A scrap cart is a steel pan, 750 mm wide, with a vertical wall at each end. It needs something at each end to carry two swivel castors. That is your part, two per cart and 3600 a year.

Measure from the floor: the pan's underside is at 57 mm, its end wall reaches at least to 155, and the castors' top faces must meet your part at 100. Each castor has an M10 stem 14 mm long, which takes a nut 8.4 mm high, and a head 46 mm across that narrows to 32 at its top face. Its wheel trails the stem by 25 mm, sweeps a circle of 63 mm radius about it and must never touch the wall. A full cart weighs 120 kg. On an uneven floor two castors may carry it all, so allow 590 N on each. Hot scrap and rough handling are normal.

The wheel's sweep sets the reach. With the stem 66 mm from the wall, a 63 mm sweep clears it by 3 mm. The castor's head then ends at 89, so the shelf is 90 deep and covers all of it.

A plain angle does the job: it is S235 sheet, 5 mm thick, laser-cut and folded once, with a 45 mm leg that is welded to the pan's wall. The leg ends 145 above the floor, below the wall's top. At 700 mm long, one shelf carries both castors and leaves 25 mm of the pan free at each side. The holes are 11 mm, 400 apart.

Two places are highly stressed: the fold and the sheet at the inner edge of the castor's head. With the wheel trailing outward, the load's lever from the fold is 66 + 25 - 10 = 81 mm, and the moment spreads over about 32 + 2 x 56 = 144 mm of sheet. 590 N then gives about 80 MPa, well under the yield of 235. At the head's edge the lever is only 25 + 16 = 41 mm, but the moment has just 32 + 2 x 16 = 64 mm of sheet, which gives about 90 MPa.

Rough handling can double the load, which gives about 180 MPa at the head and 160 at the fold, still under the yield. That is what the 5 mm are for: a 3 mm sheet would see about 250 MPa at the head under a full cart alone, and yield there with nothing left for rough handling. The sheet and the nut take 13.4 mm of the 14 mm stem, which fits.

CAD program (build123d, mm):

```python
"""Castor shelf. Origin on the pan's end wall, at the shelf's underside."""

import math
from build123d import *

X, Y, Z = Vector(1, 0, 0), Vector(0, 1, 0), Vector(0, 0, 1)
CLEAR = {3: 3.4, 4: 4.5, 5: 5.5, 6: 6.6, 8: 9, 10: 11}  # ISO 273, medium
THICK = 5  # 3 would yield beside the castor's head
CASTOR_OUT = 66
CASTORS_Y = (-200, 200)
SHELF_W, SHELF_H, SHELF_L = 90, 45, 700


def along(point, way):
    """A place at a point, with its z along way."""
    return Plane(Vector(point), z_dir=Vector(way)).location


def bosses(points, way, d, length, mode=Mode.ADD):
    with Locations(*[along(p, way) for p in points]):
        Cylinder(d / 2, length, align=(Align.CENTER, Align.CENTER, Align.MIN), mode=mode)


def holes(points, way, d, depth):
    bosses(points, way, d, depth, Mode.SUBTRACT)


def prism(face, axis, start, end, mode=Mode.ADD):
    """Extrudes a sketch along an axis; its coordinates are the other two, in the order x, y, z."""
    plane, way = {"x": (Plane.YZ, X), "y": (Plane.XZ, Y), "z": (Plane.XY, Z)}[axis]
    extrude(Pos(way * start) * plane.location * face, amount=end - start, dir=way, mode=mode)


def bent_section(points, t):
    """Sheet of thickness t on the left of a line of corners; a corner's third number is its inside radius."""
    corners = [Vector(p[0], p[1]) for p in points]
    ways = [(b - a).normalized() for a, b in zip(corners, corners[1:])]
    lefts = [Z.cross(w) for w in ways]
    edges = [Edge.make_line(corners[k], corners[k] + lefts[k] * t) for k in (0, -1)]
    for shift in (0, t):
        last = corners[0] + lefts[0] * shift
        for k in range(1, len(corners) - 1):
            turn = math.atan2(ways[k - 1].cross(ways[k]).Z, ways[k - 1].dot(ways[k]))
            inside = points[k][2] if len(points[k]) > 2 else t
            radius = inside + t if turn > 0 else -inside
            centre = corners[k] - ways[k - 1] * radius * math.tan(turn / 2) + lefts[k - 1] * radius
            arc = [centre - n.normalized() * (radius - shift) for n in (lefts[k - 1], lefts[k - 1] + lefts[k], lefts[k])]
            edges += [Edge.make_line(last, arc[0]), Edge.make_three_point_arc(*arc)]
            last = arc[2]
        edges.append(Edge.make_line(last, corners[-1] + lefts[-1] * shift))
    return Face(Wire.combine(edges)[0])


def fold(axis, points, t, start, end):
    prism(bent_section(points, t), axis, start, end)


with BuildPart() as shelf:
    fold("y", [(0, SHELF_H), (0, 0), (SHELF_W, 0)], THICK, -SHELF_L / 2, SHELF_L / 2)
    holes([(CASTOR_OUT, y, 0) for y in CASTORS_Y], Z, CLEAR[10], THICK)

result = shelf.part
```
